- Body of a panel-mounted hand valve on a vacuum coater. One meters about 10 sccm of argon, another admits air; the same body serves both. 400 a year.
- Datum: back of the 2.5 mm panel, which has a 14.3 mm hole. The knob starts 10 mm in front of the datum.
- Stainless spindle: M10 x 0.5 thread. Its O-ring slides in a 7 mm bore, in a 2 mm groove centred between 14 mm (shut) and 9.5 mm (open) behind the datum.
- The argon spindle has a 1:100 taper, 3.04 mm across at 24 mm behind the datum and 3.00 at 28. A conical tip runs on to 29.2 and stays in the seat when the valve is open. A 4.6 mm shoulder lands at 24.
- An M3 stop screw enters from one side, 4 mm behind the datum.
- M5 hose fittings with 4.5 mm of thread: inlet at the side, outlet at the rear.
- Argon at up to 0.7 bar; vacuum at the outlet.

Thread, O-ring bore and seat must share one axis, or the fine taper will rub on one side. This makes it a turned part, with thread, bore and seat cut in one chucking. Brass C360 cuts cleanly and runs well against a stainless spindle.

I start from 20 mm square bar, whose flats seat the side fitting. Half its width, 10 mm, holds 6 mm of M5 thread outside the 6.8 mm inner bore. In front, an M14 x 1 nose 9 mm long takes a panel nut and ends 1 mm short of the knob.

The stop screw's hole opens into a 9.5 mm wide part of the bore, so the O-ring isn't cut on its edge during fitting. A lead-in then brings the ring into the 7 mm bore, which runs from 8 to 18 mm and covers its whole travel. The inlet follows at 20.5 mm, behind the ring.

The seat is 4 mm long, drilled and then reamed to 1:100 from the front, in that same chucking. Each argon spindle is lapped into its own seat until the shoulder lands. Its sharp mouth also serves a blunt air spindle.

CAD program (build123d, mm):

```python
"""Valve body. Its shoulder, z = 0, bears on the back of the panel. Gas enters at the side and leaves at the end.
The spindle's O-ring passes the stop screw in the wide core, and enters its bore by a 15 degree lead-in."""

import math
from build123d import *

WIDTH = 520
VALVE_BAR, VALVE_L, VALVE_NOSE, VALVE_SEAT, VALVE_INLET = 20, 36, (14, 9), 24, 20.5
SPINDLE_THREAD = 10
SPINDLE_PITCH = 0.5
SEAT_D = 3
SEAT_L = 4
SEAT_TAPER = 1 / 100
SPINDLE_STOP = -4
VALVE_TAP, VALVE_CORE, SEAL_BORE, SEAL_BORE_END = -2, -6, 7, -18
BARB_THREAD, BARB_TAP, BARB_CORE = 5, 6, 4.2  # the M5 ports
PITCH = {2: 0.4, 3: 0.5, 4: 0.7, 5: 0.8, 6: 1}
RELIEF, THREAD_EDGE = 1.5, 0.7  # width and depth of the relief behind a turned thread of pitch 1
DOWN = (Align.CENTER, Align.CENTER, Align.MAX)
X = Vector(1, 0, 0)
Z = Vector(0, 0, 1)


def turned(*points):
    """The half section (radius, z) of a round piece."""
    with BuildSketch(Plane.XZ) as section:
        Polygon(*points, align=None)
    return section.sketch


def threaded_end(diameter, tip, shoulder):
    """The outline of a male thread, from its chamfered tip through its relief to the shoulder."""
    major, root, way = diameter / 2, diameter / 2 - THREAD_EDGE, math.copysign(1, shoulder - tip)
    return [(root, tip), (major, tip + way * THREAD_EDGE), (major, shoulder - way * RELIEF), (root, shoulder - way * RELIEF), (root, shoulder)]


def holes(places, diameter, depth=None, on=Plane.XY):
    """Holes into the face "on" of the piece being built; right through it if they have no depth."""
    with Locations(*[on.location * Pos(*p) for p in places]):
        Cylinder(diameter / 2, depth or 4 * WIDTH, align=DOWN if depth else Align.CENTER, mode=Mode.SUBTRACT)


def tapped(places, size, depth, on=Plane.XY):
    """Blind metric threads, drilled two pitches deeper."""
    holes(places, size, depth, on)
    holes(places, size - PITCH[size], depth + 2 * PITCH[size], on)


def radial(angle, radius, z):
    """The plane that touches a cylinder about z, looking outward."""
    out = X.rotate(Axis.Z, angle)
    return Plane(out * radius + Z * z, x_dir=Z.cross(out), z_dir=out)


VALVE_SIDE, VALVE_STOP = radial(0, VALVE_BAR / 2, -VALVE_INLET), radial(180, VALVE_BAR / 2, SPINDLE_STOP)
SEAT_CONE = [(SEAT_D / 2, -VALVE_SEAT - SEAT_L), ((SEAT_D + SEAT_TAPER * SEAT_L) / 2, -VALVE_SEAT)]

(nose, top), core, bore = VALVE_NOSE, (SPINDLE_THREAD - SPINDLE_PITCH) / 2, SEAL_BORE / 2
with BuildPart() as part:
    Box(VALVE_BAR, VALVE_BAR, VALVE_L, align=DOWN)
    revolve(turned((0, 0), *threaded_end(nose, top, 0)[::-1], (0, top)))
    revolve(turned((0, -VALVE_SEAT), (bore - 0.1, -VALVE_SEAT), (bore - 0.1, SEAL_BORE_END), (bore, SEAL_BORE_END), (bore, VALVE_CORE - 2), (bore + 0.4, VALVE_CORE - 0.5),
                   (core, VALVE_CORE), (core, top), (0, top)), mode=Mode.SUBTRACT)
    holes([(0, 0)], SPINDLE_THREAD, top - VALVE_TAP, Plane.XY.offset(top))
    revolve(turned((0, -VALVE_L), (SEAT_CONE[0][0], -VALVE_L), *SEAT_CONE, (0, -VALVE_SEAT)), mode=Mode.SUBTRACT)
    tapped([(0, 0)], BARB_THREAD, BARB_TAP, Plane.YX.offset(VALVE_L))
    holes([(0, 0)], BARB_THREAD, BARB_TAP, VALVE_SIDE)
    holes([(0, 0)], BARB_CORE, VALVE_BAR / 2, VALVE_SIDE)
    holes([(0, 0)], 3, VALVE_BAR / 2, VALVE_STOP)

result = part.part
```
